- Pump barrel of a 10 ml acid dispenser: 7 mm of stroke per millilitre, 70 mm in all.
- Datum: the floor of the valve block's socket; heights upward on the axis.
- Block: socket 25 mm across and 5.5 mm deep above the datum; below it a well 17 mm across and 4 mm deep, where the barrel must seal.
- A support tube stands on the barrel's base, its own foot 24.8 mm across and 3 mm thick. A nut presses both down, so together they must stand proud of the socket. The tube's bore narrows to 17.2 mm halfway up, and a ring closes it at 109.5 mm.
- Piston seal: PTFE lip, 13.6 mm free diameter, running from 5.8 to 75.8 mm; the seal's upper end is 3 mm higher. It enters from above.
- 2 bar, strong acids, no rubber. 3,000 a year.

Seven millimetres per millilitre fixes the bore: 1,000 / 7 = 143 mm², so 13.5 mm. The lip then has 0.1 mm of interference.

PFA resists the acids and can be injection moulded, which PTFE can't. A moulded bore needs draft and a sealing bore can't have any, so the blank is moulded on tapered cores, annealed, reamed and polished. The neck is turned true to the bore.

Outside it is 17 mm, just inside the support tube. That leaves a 1.75 mm wall and 0.8 MPa of hoop stress at 2 bar. The top is at 92 mm, 13 mm above the seal at full stroke, with a 0.75 mm chamfer to lead the seal in.

Below the datum a 17.1 mm neck, 3.8 mm long, seals radially in the well and stays 0.2 mm off its floor. The foot is 24.8 mm across and 3 mm thick; with the tube's foot it stands 0.5 mm proud, so the nut clamps. A flat on the foot's rim sinks the gate scar.

The part in build123d (millimetres):

```python
"""Cylinder."""

from build123d import *

TIGHT = 0.1
LEAD_IN = 0.4
BORE = 13.5
CYLINDER_D, CYLINDER_L, CYLINDER_NECK, FOOT_D, FOOT_H = 17, 92, 3.8, 24.8, 3
CUT = Mode.SUBTRACT


def turned(profile, mode=Mode.ADD, plane=Plane.XZ, arc=360):
    """Revolves (r, z) points about the plane's upright; (r, z, R) rounds a corner, (r, z, rm, zm) ends an arc."""
    with BuildSketch(plane) as section:
        with BuildLine():
            for a, b in zip(profile, [*profile[1:], profile[0]]):
                ThreePointArc(a[:2], b[2:], b[:2]) if len(b) == 4 else Line(a[:2], b[:2])
        make_face()
        for r, z, radius in (p for p in profile if len(p) == 3):
            fillet(section.vertices().sort_by_distance((r, z))[0], radius)
    return revolve(section.sketch, Axis(plane.origin, plane.y_dir), arc, mode=mode)


def gate_flat():
    """Sinks the gate scar in the rim of a foot."""
    with Locations((FOOT_D / 2, 0)):
        Box(1.2, FOOT_D, FOOT_D, mode=CUT)


r, bore, neck = CYLINDER_D / 2, BORE / 2, (CYLINDER_D + TIGHT) / 2
with BuildPart() as piece:  # the neck seals in the block's well, tighter under pressure; the flat foot takes clamp and side loads
    turned([(bore, -CYLINDER_NECK), (neck - LEAD_IN, -CYLINDER_NECK), (neck, 1 - CYLINDER_NECK), (neck, 0), (FOOT_D / 2, 0), (FOOT_D / 2, FOOT_H), (r, FOOT_H),
            (r, CYLINDER_L), (bore + 0.75, CYLINDER_L), (bore, CYLINDER_L - 0.75)])
    gate_flat()

result = piece.part
```
